- Core of a slip clutch that protects the pitch gear of a robot's wrist. Thirty a year.
- Datum: face of the gear's output flange, z outward, in mm.
- Flange: 14 mm spigot 5 long, four M5 threads on a 26 circle, and two 4 mm pin holes on the same circle, midway between threads.
- From z 0 to 6 lie an arm plate and two linings, bore 35.7 or more. They turn about this part when the clutch slips.
- From z 6 to 9 lies a pressure disc. This part must turn it, yet let it slide. Its bore is 35.7, with two flats 30.2 apart.
- From z 9 a disc spring, bore 36, must be held at a height of 3.3. It then pushes outward with 4.7 kN.
- Torque through the disc: up to 46 N m.
- Outdoors; slips are rare.

The spring's height sets the slip torque, so one part should fix it without adjustment. The hub is screwed tight on the flange, and the underside of its head stands at z 12.3: 9 for the stack and 3.3 for the spring.

The boss is 35.5 mm across. Two flats, 30 mm apart, run 10 mm up from the face, past the disc. They lie away from the pin holes, which keep 2.75 mm of wall. The head is 42 mm across and 3 mm thick, and overlaps the spring by 3 mm all round. 4.7 kN shears it at 4,700 / (π × 35.5 × 3) = 14 MPa.

Torque goes through the pins, not the screws: 46 / (2 × 0.013) = 1.8 kN each. That, the sliding disc and a 2 mm wall outside the screw holes call for 7075-T6, anodised black. It is turned from bar, milled for the flats and drilled.

CAD program (build123d, mm):

```python
"""Clutch hub. It is screwed and pinned tight on the gear's output, so that its length sets the spring.

z runs outward from the middle of the robot's arm; the face of the output flange, the brief's z 0, lies at z = 52 here.
"""

import math
from build123d import *

BOTH = (1, -1)  # left and right, or front and rear
CLEAR = {2.5: 2.9, 3: 3.4, 4: 4.5, 5: 5.5, 6: 6.6, 8: 9, 10: 11}  # clearance holes, ISO 273 medium
LEAD_IN = 0.5
SPRING_PIN_D = 4


def sin(angle):
    return math.sin(math.radians(angle))


def cos(angle):
    return math.cos(math.radians(angle))


def ring_of(circle, count=4, first=45):
    """Evenly spaced places on a bolt circle."""
    return [(circle / 2 * cos(first + 360 * k / count), circle / 2 * sin(first + 360 * k / count)) for k in range(count)]


BOOM_W = 141
BOOM_T = 3
BOOM_IN = BOOM_W / 2 - BOOM_T
SLIDE_DEEP, SLIDE_PLAY = 10, 0.5  # room for a slide beside the arm plate; here it only shifts the part along z
SLIDE_GAP = SLIDE_DEEP + SLIDE_PLAY
INNER_T = 4
INNER_OUT = BOOM_IN - SLIDE_GAP
INNER_IN = INNER_OUT - INNER_T
OUTPUT_D = 14
OUTPUT_BOLTS = 26
OUTPUT_PINS = ring_of(OUTPUT_BOLTS, 2, 90)  # spring pins between the screws carry the torque
CLUTCH_T = 3
LINING_T = 1
CLUTCH_BOSS = 35.5
CLUTCH_FLATS = 30
CLUTCH_FLATS_L = 10
CLUTCH_HEAD = 42
DISC_SPRING_H = 3.3
OUTPUT_FACE = INNER_IN - LINING_T
CLUTCH_Z = INNER_OUT + LINING_T
CLUTCH_SEAT = CLUTCH_Z + CLUTCH_T + DISC_SPRING_H


def holes(d, places, depth=None):
    with Locations(*places):
        Hole(d / 2, depth)


def block(x0, x1, y0, y1, z0, z1, mode=Mode.ADD):
    with Locations(((x0 + x1) / 2, (y0 + y1) / 2, (z0 + z1) / 2)):
        Box(abs(x1 - x0), abs(y1 - y0), abs(z1 - z0), mode=mode)


def turned(*points):
    """Half the section of a round piece, as (diameter, z); a third number chamfers that corner."""
    with BuildSketch(Plane.XZ) as sketch:
        with BuildLine():
            Polyline(*[(p[0] / 2, p[1]) for p in points], close=True)
        make_face()
        for d, z, size in [p for p in points if len(p) == 3]:
            chamfer(sketch.vertices().sort_by_distance((d / 2, z, 0))[0], size)
    return sketch.sketch


bore, top = OUTPUT_D + 0.02, CLUTCH_SEAT + CLUTCH_T
with BuildPart() as hub:
    revolve(turned((bore, OUTPUT_FACE, LEAD_IN), (CLUTCH_BOSS, OUTPUT_FACE, LEAD_IN), (CLUTCH_BOSS, CLUTCH_SEAT), (CLUTCH_HEAD, CLUTCH_SEAT), (CLUTCH_HEAD, top, LEAD_IN), (bore, top, LEAD_IN)), Axis.Z)
    for s in BOTH:
        block(s * CLUTCH_FLATS / 2, s * CLUTCH_HEAD, -CLUTCH_HEAD, CLUTCH_HEAD, OUTPUT_FACE, OUTPUT_FACE + CLUTCH_FLATS_L, Mode.SUBTRACT)
    holes(CLEAR[5], ring_of(OUTPUT_BOLTS), top)
    holes(SPRING_PIN_D, OUTPUT_PINS, top)

result = hub.part
```
